A palletizing robot's forearm is a box between two flat side plates, whose inner faces stand 84 mm apart. Their outline is a 98 mm radius about the elbow axis and a 50 mm radius about the wrist axis, 710 mm away, joined by tangents. This part closes the top, the underside and the round elbow end; a separate curved nose closes the wrist end.

The elbow drive loads the forearm with up to 4,000 Nm. Two cable guides sit on the top face, 105 and 660 mm along from where the straight begins and 16 mm off the centreline, each on two M5 screws 12 mm apart. Sixty a year, for a dry hall.

Three separate strips would put two weld seams across the top and bottom faces, where bending stress is highest. One strip wrapped round the elbow end avoids them. It is laser-cut from 6 mm S355, about 1.73 m long and 84 mm wide, then rolled to the 98 mm outer radius with both legs left straight.

The legs follow the side plates' tangents, closing in by 3.9 degrees each, and stop square where the nose begins.

Near the elbow the legs lie about 190 mm apart. If they took all the bending, each would carry 4,000 / 0.19 = 21 kN on 84 x 6 mm, or 42 MPa. The side plates share that, so S355 has ample reserve.

The four guide screws thread straight into the 6 mm wall, which gives M5 more than its own diameter of thread. Their holes are cut through the top leg only.

The model, in CadQuery:

```python
"""Forearm wall."""

import math
import cadquery as cq

FOREARM = 710


def polar(r, angle, about=(0, 0)):
    return about[0] + r * math.cos(math.radians(angle)), about[1] + r * math.sin(math.radians(angle))


ELBOW_R = 98
WALL_T = 6
FOREARM_W = 96
WRIST_R = 50
FOREARM_TAPER = math.degrees(math.asin((ELBOW_R - WRIST_R) / FOREARM))
FOREARM_CLIPS, FOREARM_CLIP_Y = (105, 660), -16  # along the top face, from the elbow
GUIDE_SCREWS = [(-6, 0), (6, 0)]


def wall_outline(root_r, tip_r, length, end):
    """A strip round the root's circle and along both tangents, cut square at that distance along them."""
    taper = math.degrees(math.asin((root_r - tip_r) / length))
    inner_r = root_r - WALL_T
    top, bottom = polar(root_r, 90 - taper), polar(root_r, taper - 90)
    inner_top, inner_bottom = polar(inner_r, 90 - taper), polar(inner_r, taper - 90)
    return (
        cq.Workplane("XY")
        .moveTo(*polar(end, -taper, top))
        .lineTo(*top)
        .threePointArc((-root_r, 0), bottom)
        .lineTo(*polar(end, taper, bottom))
        .lineTo(*polar(end, taper, inner_bottom))
        .lineTo(*inner_bottom)
        .threePointArc((-inner_r, 0), inner_top)
        .lineTo(*polar(end, -taper, inner_top))
        .close()
    )


FOREARM_INSIDE = FOREARM_W - 2 * WALL_T
FOREARM_FLANK = FOREARM * math.cos(math.radians(FOREARM_TAPER))
FOREARM_TOP = cq.Plane(
    origin=(*polar(ELBOW_R, 90 - FOREARM_TAPER), 0),
    xDir=(*polar(1, -FOREARM_TAPER), 0),
    normal=(*polar(1, 90 - FOREARM_TAPER), 0),
)
FOREARM_GUIDES = [(x, -FOREARM_CLIP_Y) for x in FOREARM_CLIPS]
FOREARM_CLIP_HOLES = [(x + u, y + v) for x, y in FOREARM_GUIDES for u, v in GUIDE_SCREWS]

wall = wall_outline(ELBOW_R, WRIST_R, FOREARM, FOREARM_FLANK).extrude(FOREARM_INSIDE / 2, both=True)
clip_holes = cq.Workplane(FOREARM_TOP).pushPoints(FOREARM_CLIP_HOLES).circle(5 / 2).extrude(-WALL_T)

result = wall.cut(clip_holes)
```
